- Output wheel and spindle of a pad drive in a window cleaning robot: 50 rpm from a worm at 2,750 rpm, both ways, up to 1.5 N m.
- Datum: lower face of the lower bearing, heights upward.
- Bearings: two of 12 x 21 x 5 mm, at 0 to 5 and 20 to 25 mm.
- Worm: brass, single start, right-handed, module 0.9, pitch diameter 7.2 mm, lead angle 7.2 degrees. Its axis is 28.55 mm from the spindle's, at 16 mm height. The housings may put that distance out by 0.15 mm.
- Housing: 53.6 mm bore. A neck 25 mm across reaches down round the upper bearing to 20 mm.
- Below the datum the spindle drives a pad disc: hexagon socket, 10.2 mm across flats at its mouth, 9.7 at its floor, 7.5 mm down. A 3.5 mm screw comes up through that floor.
- Greased for life; should run quietly.
- 120,000 a year.

The speeds ask for 55 teeth, which gives a pitch diameter of 49.9 mm and 51.7 mm over the tips. At 1.5 N m a tooth sees 1.5 / 0.025 = 60 N. Acetal runs well on brass with grease, and I estimate 30 MPa if one tooth bears alone, to be tested.

Wheel and spindle are one piece, so there is no joint to slip. The blank is moulded. Helical teeth wouldn't leave a plain mould, so they are hobbed afterwards, true to the journals. They are 8 mm wide, with 0.15 mm of backlash so that an error in the centre distance doesn't jam them.

The journals are 12.1 mm, a light press in the bearings, against shoulders a little over 14 mm across. A web 2.4 mm thick joins hub and rim, and the hub is hollow from above, which avoids a thick lump that would sink.

The hexagon, 10 mm across flats, tapers slightly and has a chamfered end, so it enters the socket and wedges at its floor. A cored hole takes the screw.

The model, in build123d:

```python
"""Worm wheel. Helical wheel on a hollow hub with two journals and a hexagon; without teeth, the moulded blank.
The brief's datum, the lower face of the lower bearing, is at z = 19 (FLOOR_Z)."""

import math
from build123d import *

WALL = 2
DRAFT = 1
RIB_DRAFT = 0.6
LEAD_IN = 0.4
HUB_PILOT = 2.8
BASE_Z = 17
FLOOR_Z = BASE_Z + WALL
MODULE, TEETH, PRESSURE_ANGLE, BACKLASH, FACE = 0.9, 55, 20, 0.15, 8  # the backlash outlasts 0.15 on the centre distance
WORM_PITCH_D = 8 * MODULE
LEAD_ANGLE = math.degrees(math.asin(MODULE / WORM_PITCH_D))
LEAD = math.pi * MODULE / math.cos(math.radians(LEAD_ANGLE))
WHEEL_R = TEETH * LEAD / (2 * math.pi)
WORM_Z = 35
BEARING_BORE = 12
BEARING_W = 5
UPPER_BEARING_Z = 39
JOURNAL_GRIP = 0.1
SHOULDER_D = 14.4
HEX = 10
HUB_CORE = 8
HUB_FLOOR_Z = 9.5


def polar(r, angle):
    return r * math.cos(math.radians(angle)), r * math.sin(math.radians(angle))


def lean(height, angle=DRAFT):
    return abs(height) * math.tan(math.radians(angle))


def section(*points, rounds=()):
    """A half section in (r, z) to revolve about z. rounds: (index of a corner, radius)."""
    with BuildSketch(Plane.XZ) as sketch:
        with BuildLine():
            Polyline(*points, close=True)
        make_face()
        for k, radius in rounds:
            fillet(sketch.vertices().sort_by_distance((*points[k], 0))[0], radius)
    return sketch.sketch


def drafted(sketch, z0, z1, angle=DRAFT):
    """The sketch extruded from z0 to z1, narrowing on the way; a negative angle widens it."""
    up = math.copysign(1, z1 - z0)
    with BuildPart() as part:
        extrude(sketch.moved(Pos(0, 0, z0)), abs(z1 - z0), dir=(0, 0, up))
        draft([f for f in part.faces() if abs(f.normal_at().Z) < 0.01], Plane((0, 0, z0), z_dir=(0, 0, up)), angle)
    return part.part


def post(d, z0, z1, angle=RIB_DRAFT):
    """A round post or core pin, d across at z0, narrowing toward z1; a negative angle widens it."""
    with BuildPart() as part:
        revolve(section((0, z0), (d / 2, z0), (d / 2 - lean(z1 - z0, angle), z1), (0, z1)), Axis.Z)
    return part.part


def pilot(d, z0, z1):
    """A cored hole for a thread-forming screw, entered at z0."""
    step, taper = math.copysign(0.3, z1 - z0), lean(z1 - z0, RIB_DRAFT) / 2
    with BuildPart() as part:
        revolve(section((0, z0), (d / 2 + taper + 0.3, z0), (d / 2 + taper, z0 + step), (d / 2 - taper, z1), (0, z1)), Axis.Z)
    return part.part


def wheel_outline(turn):
    """Involute teeth in the transverse plane, the first one on +x before the turn."""
    pressure = math.atan(math.tan(math.radians(PRESSURE_ANGLE)) / math.cos(math.radians(LEAD_ANGLE)))
    base_r, tip_r, root_r = WHEEL_R * math.cos(pressure), WHEEL_R + MODULE, WHEEL_R - 1.25 * MODULE

    def half_tooth(r):
        angle = math.acos(base_r / r)
        return math.degrees((LEAD / 2 - BACKLASH) / (2 * WHEEL_R) + math.tan(pressure) - pressure - math.tan(angle) + angle)

    flank = [(r, half_tooth(r)) for r in (root_r, WHEEL_R, tip_r)]
    edges = []
    for k in range(TEETH):
        at, after = (turn + 360 * n / TEETH for n in (k, k + 1))
        rising, falling = [polar(r, at - a) for r, a in flank], [polar(r, at + a) for r, a in flank[::-1]]
        edges += [Edge.make_three_point_arc(*rising), Edge.make_line(rising[-1], falling[0]), Edge.make_three_point_arc(*falling), Edge.make_line(falling[-1], polar(root_r, after - flank[0][1]))]
    return Face(Wire(edges))


teeth = True

low, high, rim_r, core_z = WORM_Z - FACE / 2, WORM_Z + FACE / 2, WHEEL_R - 4 * MODULE, FLOOR_Z + 1
journal, shoulder, top = (BEARING_BORE + JOURNAL_GRIP) / 2, SHOULDER_D / 2, UPPER_BEARING_Z + BEARING_W
twist = math.degrees(lean(FACE / 2, LEAD_ANGLE) / WHEEL_R)
with BuildPart() as wheel:
    if teeth:
        loft([wheel_outline(-twist).moved(Pos(0, 0, low)), wheel_outline(twist).moved(Pos(0, 0, high))], ruled=True)
    else:
        with Locations((0, 0, WORM_Z)):
            Cylinder(WHEEL_R + MODULE, FACE)
    for face_z, web_z in ((low, WORM_Z - 1.2), (high, WORM_Z + 1.2)):
        add(post(2 * rim_r, face_z, web_z, 3), mode=Mode.SUBTRACT)
    lower = [(0, FLOOR_Z), (journal - LEAD_IN, FLOOR_Z), (journal, FLOOR_Z + LEAD_IN), (journal, FLOOR_Z + BEARING_W), (shoulder - 0.15, FLOOR_Z + BEARING_W), (shoulder, WORM_Z)]
    upper = [(shoulder - 0.1, UPPER_BEARING_Z), (journal, UPPER_BEARING_Z), (journal, top - LEAD_IN), (journal - LEAD_IN, top), (0, top)]
    revolve(section(*lower, *upper), Axis.Z)
    with BuildSketch(mode=Mode.PRIVATE) as hexagon:
        RegularPolygon(HEX / 2, 6, major_radius=False)
    add(drafted(hexagon.sketch, FLOOR_Z + LEAD_IN, HUB_FLOOR_Z + WALL, RIB_DRAFT))
    chamfer(wheel.faces().sort_by(Axis.Z)[0].edges(), LEAD_IN)
    add(post(HUB_CORE + 0.4, top, core_z), mode=Mode.SUBTRACT)
    add(pilot(HUB_PILOT, HUB_FLOOR_Z + WALL, core_z), mode=Mode.SUBTRACT)

result = wheel.part
```
